A prosthetic wrist uses three small reducers, each with four stepped planets on a cage; this gear is the front half of a planet, so 1,200 are needed a year. The rear half has 24 teeth and rolls in a fixed ring of 72. The front half drives an output ring of 70 teeth, module 0.3, pressure angle 25 degrees, profile shift 0.62 and face 3.3 mm, and the cage must turn 70 times as fast as that ring. Planet axes lie 7.1 mm from the reducer's axis, where a 6 mm shaft turns. Each planet runs on 1 mm needles round a 2.02 mm pin. The rear half's neck, 5.8 mm across, is welded to this gear, and 3.35 mm remains from there to the cage. Output torque peaks at 13.6 N m, in grease.

The ratio fixes the tooth count: 70 × 24 / (70 × 24 − 72 × 23) = 70. With 22 teeth it would be only 17.5.

Without shift, 23 teeth in a ring of 70 want a centre distance of 7.05 mm; a shift of 0.45 against the ring's 0.62 brings it to 7.1. The tips then measure 7.77 mm and pass the shaft by 0.2 mm.

At the peak each planet pushes with 13.6 / (4 × 0.0105) = 324 N. On a face of 3.3 mm and module 0.3 that means roughly 820 MPa at the tooth root, so the gear is hobbed from 16MnCr5 and case-hardened. The bore is 4.04 mm, which leaves 1.2 mm of wall under the teeth. The weld lies inside the root circle of 6.4 mm. The backlash of 0.03 mm is taken off these teeth.

CAD program (CadQuery, mm):

```python
"""Front planet."""

import math
import cadquery as cq

PRESSURE_ANGLE = 25
FRONT_PLANET = (23, 0.45)  # teeth, shift
GEAR_MODULE = 0.3
GEAR_PLAY = 0.03
PLANET_FACE = 3.3
PLANET_BORE = 4.04


def polar(r, degrees):
    return r * math.cos(math.radians(degrees)), r * math.sin(math.radians(degrees))


def gear_radius(gear, addendum):
    """So many modules outside the shifted pitch line."""
    teeth, shift = gear
    return (teeth / 2 + shift + addendum) * GEAR_MODULE


def toothed(gear, dedendum=1.25, addendum=1, play=GEAR_PLAY):
    """Involute teeth, one of them on +X."""
    teeth, shift = gear
    pitch, angle, step = teeth * GEAR_MODULE / 2, math.radians(PRESSURE_ANGLE), 360 / teeth
    base, tip, root = pitch * math.cos(angle), gear_radius(gear, addendum), gear_radius(gear, -dedendum)
    middle = (root + tip) / 2
    roll = lambda r: math.tan(a := math.acos(min(base / r, 1))) - a
    half = lambda r: math.degrees(((math.pi / 2 + 2 * shift * math.tan(angle)) * GEAR_MODULE - play) / (2 * pitch) + roll(pitch) - roll(r))
    outline = cq.Workplane("XY").moveTo(*polar(root, -half(root)))
    for a in (k * step for k in range(teeth)):
        outline = (
            outline
            .threePointArc(polar(middle, a - half(middle)), polar(tip, a - half(tip)))
            .threePointArc(polar(tip, a), polar(tip, a + half(tip)))
            .threePointArc(polar(middle, a + half(middle)), polar(root, a + half(root)))
            .threePointArc(polar(root, a + step / 2), polar(root, a + step - half(root)))
        )
    return outline.close()


result = (
    toothed(FRONT_PLANET)
    .extrude(PLANET_FACE)
    .faces(">Z")
    .workplane(origin=(0, 0, PLANET_FACE))
    .hole(PLANET_BORE)
)
```
